This plate joins the three moving rods of a guided air cylinder and carries the tool. Measure from the middle of its back face, y sideways, z up.

- Guide rods: 19.97 mm thick, at y = ±44, each held by an M8 × 20 socket screw from the front (head 13 mm wide, 8 mm high). They must stand square and parallel.
- Piston rod: in the centre, with an 11 mm nose that has flats 9 mm across, 4 mm long, facing ±y; the rod behind it is 12 mm. M6 × 16 socket screw from the front. It pushes with 1,257 N, pulls with 1,144 N, and must neither turn nor fight the guides.
- Tools: flat front face, M8 on a pattern 30 mm high, two 12 mm centring sleeves entering 2.6 mm. Users also want M6 threads in the top edge and both ends.

Stay inside the cylinder's 120 × 54 mm outline. Tools are changed often; 1,000 a year.

Steel C45 gives M8 threads that survive frequent tool changes in a 14 mm plate. At 118 × 52 mm it stays 1 mm inside the outline all round. It is milled, with all three rod seats cut in one set-up so that the rods stand parallel.

Each guide rod sits in a close 20 mm seat, 2.5 mm deep. With an 8.5 mm counterbore that sinks the screw's head, 3 mm of steel remains under it. The piston rod gets a slot instead, 9.4 mm wide and 16 mm long: the flats can't turn, but the rod can float. A shallow 18 mm recess clears the thicker rod behind them.

The tool threads are 60 mm apart. A 90 mm pattern would run into the M6 threads in the ends.

If the thrust meets the tool at those threads, the bending moment is 629 N × 30 mm. Counting only the 34 mm of height beside the centre recess, that is 17 MPa.

CAD program (OpenSCAD, mm):

```openscad
// Yoke. Yoke with its back at x = 0 and its tool face toward -x.

$fn = 96;
eps = 0.01;

LEAD_IN = 0.5;  // chamfer of seats and threads
EDGE_BREAK = 0.3;  // chamfer of small edges and mouths
DRILL_POINT = 140;
M6 = [6, 1, 5];  // diameter, pitch, core drill
M8 = [8, 1.25, 6.8];
RUN_OUT = 2;  // pitches of drilled hole under a thread
CENTRING_D = 12;  // 12 H8 recess for a centring sleeve
CENTRING_DEPTH = 2.6;
GUIDE_D = 20;
GUIDE_PITCH = 88;
YOKE_T = 14;
YOKE_W = 118;
YOKE_H = 52;
YOKE_CORNER = 1;
YOKE_EDGE = 0.8;
ROD_SEAT_DEPTH = 2.5;
// holds the piston rod's flats against its screw, and lets the rod float
KEY_SLOT_W = 9.4;
KEY_SLOT_L = 16;
KEY_SLOT_DEPTH = 4.5;
// clears the rod behind its flats
KEY_RECESS_D = 18;
KEY_RECESS_DEPTH = 1;
M6_HOLE = 6.6;
M6_CBORE = 11;
M6_CBORE_DEPTH = 6.3;
M8_HOLE = 9;
M8_CBORE = 14.5;
M8_CBORE_DEPTH = 8.5;
// M8 tool pattern, clear of the M6 threads in the edges
FACE_PITCH_Y = 60;
FACE_PITCH_Z = 30;
YOKE_HOLE_MOUTH = 1;
YOKE_TOP_THREAD = 11;
YOKE_END_THREAD = 14;
GUIDE_YZ = [for (side = [-1, 1]) [side * GUIDE_PITCH / 2, 0]];
FACE_YZ = [for (s = [[-1, -1], [1, -1], [1, 1], [-1, 1]]) [s[0] * FACE_PITCH_Y / 2, s[1] * FACE_PITCH_Z / 2]];
CENTRING_YZ = [FACE_YZ[0], FACE_YZ[2]];
KEY_SLOT_YZ = [for (side = [-1, 1]) [0, side * (KEY_SLOT_L - KEY_SLOT_W) / 2]];
middle = -YOKE_T / 2;

// Places on the back and on the tool face, with z out of the face
module on_back(spots) {
    for (p = spots) translate([0, p[0], p[1]]) rotate([0, 90, 0]) children();
}

module on_front(spots) {
    for (p = spots) translate([-YOKE_T, p[0], p[1]]) rotate([0, -90, 0]) children();
}

function drill_depth(thread, depth) = depth + RUN_OUT * thread[1];

// Plain hole down from z = 0, with a 45 degree mouth and a drill's point of that angle if wanted.
module hole(d, depth, mouth = 0, point = 0) {
    r = d / 2;
    tip = point > 0 ? r / tan(point / 2) : 0;
    rotate_extrude()
        polygon([
            [0, -depth - tip],
            [r, -depth],
            [r, -mouth],
            [r + (mouth > 0 ? mouth + eps : 0), eps],
            [0, eps]
        ]);
}

module tapped_hole(thread, depth, mouth = EDGE_BREAK, point = DRILL_POINT) {
    hole(thread[0], depth, mouth);
    hole(thread[2], drill_depth(thread, depth), point = point);
}

// A rectangle with chamfered corners, counter-clockwise from the left end of its top edge.
module chamfered_outline(w, h, c) {
    a = w / 2;
    b = h / 2;
    polygon([
        [c - a, b], [-a, b - c], [-a, c - b], [c - a, -b],
        [a - c, -b], [a, c - b], [a, b - c], [a - c, b]
    ]);
}

module body() {
    translate([-YOKE_T, 0, 0]) rotate([90, 0, 90]) hull() {
        linear_extrude(YOKE_T - YOKE_EDGE)
            chamfered_outline(YOKE_W, YOKE_H, YOKE_CORNER);
        linear_extrude(YOKE_T)
            offset(delta = -YOKE_EDGE)
                chamfered_outline(YOKE_W, YOKE_H, YOKE_CORNER);
    }
}

difference() {
    body();

    // Seats of the three rods and of their screws
    on_back(GUIDE_YZ) hole(GUIDE_D, ROD_SEAT_DEPTH, LEAD_IN);
    on_back([[0, 0]]) hole(KEY_RECESS_D, KEY_RECESS_DEPTH);
    hull() on_back(KEY_SLOT_YZ) hole(KEY_SLOT_W, KEY_SLOT_DEPTH);
    hull() on_back(KEY_SLOT_YZ)
        translate([0, 0, -KEY_RECESS_DEPTH - LEAD_IN])
            cylinder(h = LEAD_IN + eps, r1 = KEY_SLOT_W / 2, r2 = KEY_SLOT_W / 2 + LEAD_IN + eps);
    on_back(GUIDE_YZ) hole(M8_HOLE, YOKE_T + eps);
    on_back([[0, 0]]) hole(M6_HOLE, YOKE_T + eps);
    on_front(GUIDE_YZ) hole(M8_CBORE, M8_CBORE_DEPTH);
    on_front([[0, 0]]) hole(M6_CBORE, M6_CBORE_DEPTH);

    // Tool threads in the face, the top edge and the ends
    on_front(FACE_YZ) hole(M8[0], YOKE_T + eps, EDGE_BREAK);
    on_front(CENTRING_YZ) hole(CENTRING_D, CENTRING_DEPTH, EDGE_BREAK);
    for (p = GUIDE_YZ)
        translate([middle, p[0], YOKE_H / 2])
            tapped_hole(M6, YOKE_TOP_THREAD, YOKE_HOLE_MOUTH);
    for (side = [-1, 1])
        translate([middle, side * YOKE_W / 2, -FACE_PITCH_Z / 2])
            rotate([-side * 90, 0, 0])
                tapped_hole(M6, YOKE_END_THREAD, LEAD_IN);
}
```
